The scrubbing deck of a floor robot needs a right end wall that stays on while rollers and debris tray are drawn out through it sideways. It is always wet with detergent.

Seen from the side, y runs to the rear and z up from the floor, in mm:
- Deck hood: M4 threads at y -125, -28 and 13, z 91.
- Squeegee end: M5 threads at y 42 and 58, z 36. It may pull 100 N rearward at the floor.
- Rollers of 68 diameter at y -112 and -40, z 34, slide through.
- The tray slides through: y -4 to 27, z 7 to 60, reaching y 30.3 above z 46, with a hook to y 34.2 from z 45 up. It is held at (12, 69) by an M4 hand screw.
- A removable bearing plate locates at (-103, 88) and (-49, 88), and is held at (-76, 70) by an M5 hand screw.
- An 8 mm water pipe passes at (-133, 72).
- A socket must reach a nut at (-4, 97).
- Room: y -150 to 73, z up to 110.

Build rate: 1,500 a year.

What has to slide out sets the lower edge. It arches over each roller with about 2 mm to spare and runs level 1 mm above the tray, with a notch for the tray's hook. Behind the tray a leg reaches down to z 12 and holds the squeegee.

If the squeegee catches, 100 N at the floor bends this leg in its own plane. At z 61 it is 33.5 mm wide and 3 mm thick: 6.1 N·m / 561 mm³ = 11 MPa. So 3 mm is set by the pressed-in parts and by flatness, not by strength.

Stainless 304 stands the detergent, and the blank is laser-cut and left flat. Holes for hardened press nuts take the two hand screws, and two 4 mm holes take pilot pins, so the bearing plate finds its place by itself. A notch in the top edge, 16 mm wide, lets the socket reach the nut.

CAD program (build123d, mm):

```python
"""Side plate. The deck's right end, arched over both rollers and the debris tray"""

import math
from build123d import *

CLINCH = {3: (4.2, 6.3, 1.5), 4: (5.4, 7.9, 2), 5: (6.4, 8.7, 2), 6: (8.7, 11, 4)}  # self-clinching nuts and standoffs by thread: hole, and a nut's body
PILOT_D = 4
LIFT = 30
LINK_L = 90
LINK_RUN = math.sqrt(LINK_L**2 - (LIFT / 2) ** 2)
DECK_ROOT = (85, 112)
DECK_TIP = (DECK_ROOT[0] - LINK_RUN, DECK_ROOT[1] - LIFT / 2)
DECK_RIGHT = -130
DECK_T = 3
ROLLER_R, ROLLER_YS = 34, (-112, -40)
IDLER_X = DECK_RIGHT - DECK_T  # the idler plate lies on the outside of the side plate, and comes off by hand
IDLER_SCREW, IDLER_PILOTS = (-76, 70), [(-103, 88), (-49, 88)]
DECK_TAB_Z = 91
DECK_SCREWS = [(y, DECK_TAB_Z) for y in (-125, -28, 13)]
DRIP_AT = (-133, 72)
DRIP_D = 8
SQUEEGEE_LINE = 36
SQUEEGEE_ENDS = [(y, SQUEEGEE_LINE) for y in (42, 58)]
BIN_YS, BIN_ZS, BIN_SCREW, BIN_WALL = (-4, 27), (7, 60), (12, 69), 2
BIN_STEP, BIN_HOOK = (42, 46, 30.3), (32.2, 45)  # the tray's back steps out between two heights to this y; front face and lower edge of the tray's hook
X, Y, Z = Vector(1, 0, 0), Vector(0, 1, 0), Vector(0, 0, 1)
ADD = Mode.ADD
CUT = Mode.SUBTRACT


def across(axis, at):
    """The sketch plane square to an axis: its coordinates are (y, z), (x, z) or (x, y)."""
    return {"x": Plane.YZ.offset(at), "y": Plane.XZ.offset(-at), "z": Plane.XY.offset(at)}[axis]


def outline(corners):
    """A face through corners (u, v) or (u, v, radius)."""
    points, runs = [Vector(c[0], c[1]) for c in corners], []
    for k, (corner, p) in enumerate(zip(corners, points)):
        if len(corner) < 3 or not corner[2]:
            runs.append([p])
            continue
        a, b = (points[k - 1] - p).normalized(), (points[(k + 1) % len(points)] - p).normalized()
        half, r = math.acos(a.dot(b)) / 2, corner[2]
        runs.append([p + a * (r / math.tan(half)), p + (a + b).normalized() * (r / math.sin(half) - r), p + b * (r / math.tan(half))])
    edges = []
    for run, after in zip(runs, runs[1:] + runs[:1]):
        if len(run) == 3:
            edges.append(Edge.make_three_point_arc(*run))
        if (after[0] - run[-1]).length > 1e-6:
            edges.append(Edge.make_line(run[-1], after[0]))
    face = Face(Wire(edges))
    return face if face.normal_at().Z > 0 else -face


def oblong(us, vs, r=0):
    """The corners of a rectangle, rounded by r."""
    return [(us[0], vs[0], r), (us[1], vs[0], r), (us[1], vs[1], r), (us[0], vs[1], r)]


def about(u, v, w, h, r=0):
    return oblong((u - w / 2, u + w / 2), (v - h / 2, v + h / 2), r)


def prism(axis, corners, span, mode=ADD):
    """Sketches an outline square to an axis, and extrudes it over a span of that axis."""
    with BuildSketch(across(axis, span[0])) as sketch:
        add(outline(corners))
    extrude(sketch.sketch, amount=abs(span[1] - span[0]), dir={"x": X, "y": Y, "z": Z}[axis] * (span[1] - span[0]), mode=mode)


def rods(d, starts, way, length, mode=ADD):
    """Round bosses or pins from each start along a way."""
    with Locations(*[Plane(start, z_dir=way) for start in starts]):
        Cylinder(d / 2, length, align=(Align.CENTER, Align.CENTER, Align.MIN), mode=mode)


def holes(d, starts, way, depth):
    rods(d, starts, way, depth, CUT)


def at_x(points, x):
    return [(x, y, z) for y, z in points]


span, (front, rear), crown, lintel, hook = (IDLER_X, DECK_RIGHT), ROLLER_YS, 2 * ROLLER_R + 2, BIN_ZS[1] + 1, BIN_HOOK[0] + BIN_WALL + 1.3
arch = lambda y: [(y - 24, lintel, 3), (y - 10, crown, 8), (y + 10, crown, 8), (y + 24, lintel, 3)]
with BuildPart() as p:
    prism("x", [(-146, lintel, 3), *arch(front), *arch(rear), (hook, lintel, 1), (hook, BIN_HOOK[1] - 1, 1), (BIN_YS[1] + 4, BIN_HOOK[1] - 1, 1), (BIN_YS[1] + 1, BIN_STEP[0] - 2, 1),
                (BIN_YS[1] + 1, 12, 3), (69, 12, 4), (69, 70, 6), (28, 100, 6), (-146, 100, 6)], span)
    prism("x", about(DECK_TIP[0], DECK_TIP[1] + 4, 16, 26, 5), span, CUT)  # for the socket on the link pin's nut
    through = lambda d, points: holes(d, at_x(points, IDLER_X), X, DECK_T)
    through(4.5, DECK_SCREWS)
    through(5.5, SQUEEGEE_ENDS)
    through(DRIP_D + 0.4, [DRIP_AT])
    through(PILOT_D, IDLER_PILOTS)
    through(CLINCH[5][0], [IDLER_SCREW])
    through(CLINCH[4][0], [BIN_SCREW])

result = p.part
```
